- Body of a tap-off outlet on a live 690 V busbar casing; 80,000 a year.
- Datum: casing's outer face at mid-height; x along, y up, z outward (mm).
- Casing: window 22 x 107 at (0, 5) with a 20 x 11 bay at (11, 53); screw pilots at x = ±27, y = -45 and 55. Foam between, 1.5 thick, squeezed to 1.
- Tap-off jaws: pass 11 x 13 at y = ±12.5, ±37.5. Live metal from z = -13.2.
- Tap-off earth blade: 13.5 x 3 at (0, 55.5), slides down the shutter's ramp into the casing.
- Shutter: 29 x 103.5 x 2.8, slides 14 along x, sprung from (22.5, 25), grooved at y = 0 and 47.5. Its ramp, 14.5 x 5.2 at (0.25, 53.9), reaches z = -14.2.
- Face plate: 44.4 x 107 x 1.5, over the shutter; a notch 0.8 deep and 6.2 long in its edge at (22.2, -24).
- Flap: 2.6 pivots at x = 32, z = 7, y = -33 and 43, pushed in sideways; barb at (-32, -24); snap leg at (-27, 42); foam seals at z = 8.7.
- A 12 mm finger must not enter. IP55, 55 °C.

This piece insulates, guides and snaps, so it is moulded in flame-retardant polycarbonate, which is tough enough for sprung hooks.

A 2 mm flange stands on four 1 mm spacers. They take the screws' force and set the foam's squeeze. The well is 43 mm wide, the shutter's 29 plus its 14 of travel. A ledge at z = 6.2 carries the face plate and leaves the shutter 0.4 mm of play. The rim rises 1 mm above the plate to meet the flap's foam. The spring's cradle is carried up through the rim's inner wall to z = 8.7, which leaves 1 mm of wall there. Stopped at the ledge, it would run 0.2 mm under the rim, an undercut that keeps the mould's core from drawing straight out. For the same reason the key for the face plate's notch stands out only 0.7 mm: at 0.8 mm it would overhang the well's sloping wall by 0.06 mm.

The jaw openings are 11 mm wide, too narrow for the finger. Behind each, a chimney runs back to z = -9 and screens the jaw from the window's steel edge, stopping 4.2 mm short of live metal. Two guards beside the ramp's slot bar the way from there to the bars.

The hinge hooks have 2.8 mm seats and 2.2 mm mouths. A 2.6 mm pivot must spring them 0.4 mm, and a slit beside each seat lets them give. The flange's free edge has an undercut for the barb, and a hole near it has a 0.7 mm ridge for the snap leg.

CAD program (CadQuery, mm):

```python
"""Outlet base."""

from math import radians, tan
import cadquery as cq

PLAY = 0.2
DRAFT = 1
DEEP_DRAFT = 0.5
BAR_PITCH = 25
BAR_ZS = [(k - 1.5) * BAR_PITCH for k in range(4)]  # L3, L2, L1, N
OUTLET_UP = 5
HINGE_X, HINGE_Z, HINGE_D, HINGE_L, HINGE_PITCH = 32, 7, 2.6, 9, 76
HINGE_YS = [OUTLET_UP + s * HINGE_PITCH / 2 for s in (-1, 1)]
CLIP_R = 3
CLIP_MOUTH = HINGE_D - 2 * PLAY
CLIP_SLIT = 1.2
TAB_Y = -24
BASE, BASE_R, BASE_Z, BED_Z, LEDGE_Z, RIM_Z = (64, 115), 4, 1, 3, 6.2, 8.7
KEEP_Z = 2
BARB_W = 5
PIP_X = -27.5
PIP_Y = 42
PIP_W = 8
PIP = 0.5
PIP_ROOM = 2.4
SPACER_D = 5
WELL, RIM_R, FACE_T, CHIMNEY, CHIMNEY_Z = (43, 105.6), 3, 1.5, (15, 17), -9
REBATE, RIM, FACE_KEY = [s + 1.6 for s in WELL], [s + 4.4 for s in WELL], (1.4, 6)  # the key clears the well's draft
OPENING = (11, 13)
EARTH_SLOT = (14, 4)
STROKE = EARTH_SLOT[0]
SHUTTER_Z = LEDGE_Z - 2 * PLAY
RAMP, RAMP_AT, RAMP_SLOPE, GUARD_T = (STROKE + 0.5, 5.2), (0.25, 53.9), 35, 2
RAMP_SLOT, RAMP_SLOT_AT = (RAMP[0] + STROKE + PLAY, 6.5), (RAMP_AT[0] + (STROKE - PLAY) / 2, 54.25)
RAMP_Z = SHUTTER_Z - STROKE / tan(radians(RAMP_SLOPE))
SPRING_D = 3
SPRING_L = 30
SPRING_SEAT = -7.5
RAILS = [(0, 0), (0, 47.5)]
RAIL_W = 1.6
RAIL_H = 1.2
BASE_SCREWS = [(sx * 27, OUTLET_UP + sy * 50) for sx in (-1, 1) for sy in (-1, 1)]
SCREW_HOLE = 3.2


def block(places, size, z0, z1, r=0, taper=0):
    """A block at each place, of that size at z0 and narrowing toward z1."""
    if taper < 0:  # drawn from its wide end, which keeps sharp corners sharp
        grow = abs(z1 - z0) * tan(radians(-taper))
        size = [s + 2 * grow for s in size]
        r = r + grow if r else 0
        z0, z1, taper = z1, z0, -taper
    plan = cq.Sketch().rect(*size)
    if r:
        plan = plan.vertices().fillet(r)
    one = cq.Workplane("XY", origin=(0, 0, z0)).placeSketch(plan).extrude(z1 - z0, taper=taper).val()
    return cq.Workplane(obj=cq.Compound.makeCompound([one.moved(cq.Location((x, y, 0))) for x, y in places]))


PHASES = [(0, z) for z in BAR_ZS]
MIDDLE = [(0, OUTLET_UP)]


def hinge_seat():
    """The room in the hinge hooks: a round seat, a mouth that opens sideways, and a slit that lets the hook spring."""
    r = (HINGE_D + PLAY) / 2
    slit_h = HINGE_Z - BED_Z
    return (
        cq.Workplane("XZ", origin=(HINGE_X, OUTLET_UP, HINGE_Z))
        .circle(r)
        .extrude(BASE[1], both=True)
        .polyline([(0, -CLIP_MOUTH / 2), (CLIP_R, -CLIP_MOUTH / 2), (CLIP_R, CLIP_R), (r, CLIP_MOUTH / 2), (0, CLIP_MOUTH / 2)])
        .close()
        .extrude(BASE[1], both=True)
        .moveTo(-r + CLIP_SLIT / 2, -slit_h / 2)
        .rect(CLIP_SLIT, slit_h)
        .extrude(BASE[1], both=True)
    )


def pip_outline(far):
    """From the pip's two slopes to x = far: the upper one leads the flap's leg in, the lower one holds it."""
    root = PIP_X - PLAY
    return (
        cq.Workplane("XZ", origin=(0, PIP_Y, 0))
        .polyline([(root, BED_Z), (PIP_X + PIP, KEEP_Z), (root, KEEP_Z - PIP - PLAY), (root, BASE_Z), (far, BASE_Z), (far, BED_Z)])
        .close()
    )


left, low = (c - s / 2 for c, s in zip(RAMP_SLOT_AT, RAMP_SLOT))

base = (
    block([(HINGE_X, y) for y in HINGE_YS], (2 * CLIP_R, HINGE_L - 2 * PLAY), BASE_Z, HINGE_Z + CLIP_R, taper=DEEP_DRAFT)
    .edges("|Y and >Z")
    .fillet(CLIP_R - PLAY)
    .cut(hinge_seat())
    .union(block(MIDDLE, BASE, BASE_Z, BED_Z, BASE_R))
    .union(block(MIDDLE, RIM, BED_Z, RIM_Z, RIM_R, DRAFT))
    .cut(block(MIDDLE, WELL, BED_Z, RIM_Z, 0.5, -DRAFT))
    .cut(block(MIDDLE, REBATE, LEDGE_Z, RIM_Z, 1.5))
    .union(block([(REBATE[0] / 2, TAB_Y)], FACE_KEY, LEDGE_Z, LEDGE_Z + FACE_T))  # the face plate fits one way only
    .cut(block([(SPRING_SEAT + SPRING_L - 1, BAR_PITCH)], (2, SPRING_D + PLAY), BED_Z, RIM_Z, taper=-DEEP_DRAFT))  # cradle, open to the rim's top for the core
    .union(block(RAILS, (WELL[0] + 1, RAIL_W), BED_Z, BED_Z + RAIL_H))
    .union(block(PHASES, CHIMNEY, BASE_Z, CHIMNEY_Z, RIM_R, DRAFT))  # they screen the tap-off's jaws from the casing
    .cut(block(PHASES, OPENING, BED_Z, CHIMNEY_Z, 1, -DRAFT))
    .cut(block([RAMP_SLOT_AT], RAMP_SLOT, BASE_Z, BED_Z))
    # two guards bar the way from the ramp to the bars
    .union(block([(left - GUARD_T / 2, RAMP_AT[1] - GUARD_T / 2)], (GUARD_T, RAMP[1] + GUARD_T), BASE_Z, RAMP_Z, taper=DEEP_DRAFT))
    .union(block([(RAMP_SLOT_AT[0] - GUARD_T, low - GUARD_T / 2)], (RAMP_SLOT[0], GUARD_T), BASE_Z, CHIMNEY_Z, taper=DEEP_DRAFT))
    .cut(block([(-BASE[0] / 2, TAB_Y)], (3, BARB_W + 2), BASE_Z, KEEP_Z))  # keep for the flap's catch
    .cut(pip_outline(PIP_X + PIP_ROOM).extrude((PIP_W + 1) / 2, both=True))  # and for its upper snap
)

# spacers take the screws' force and set the gasket's squeeze
base = base.union(cq.Workplane("XY").pushPoints(BASE_SCREWS).circle(SPACER_D / 2).extrude(BASE_Z))
base = base.cut(cq.Workplane("XY").pushPoints(BASE_SCREWS).circle(SCREW_HOLE / 2).extrude(BED_Z))

result = base
```
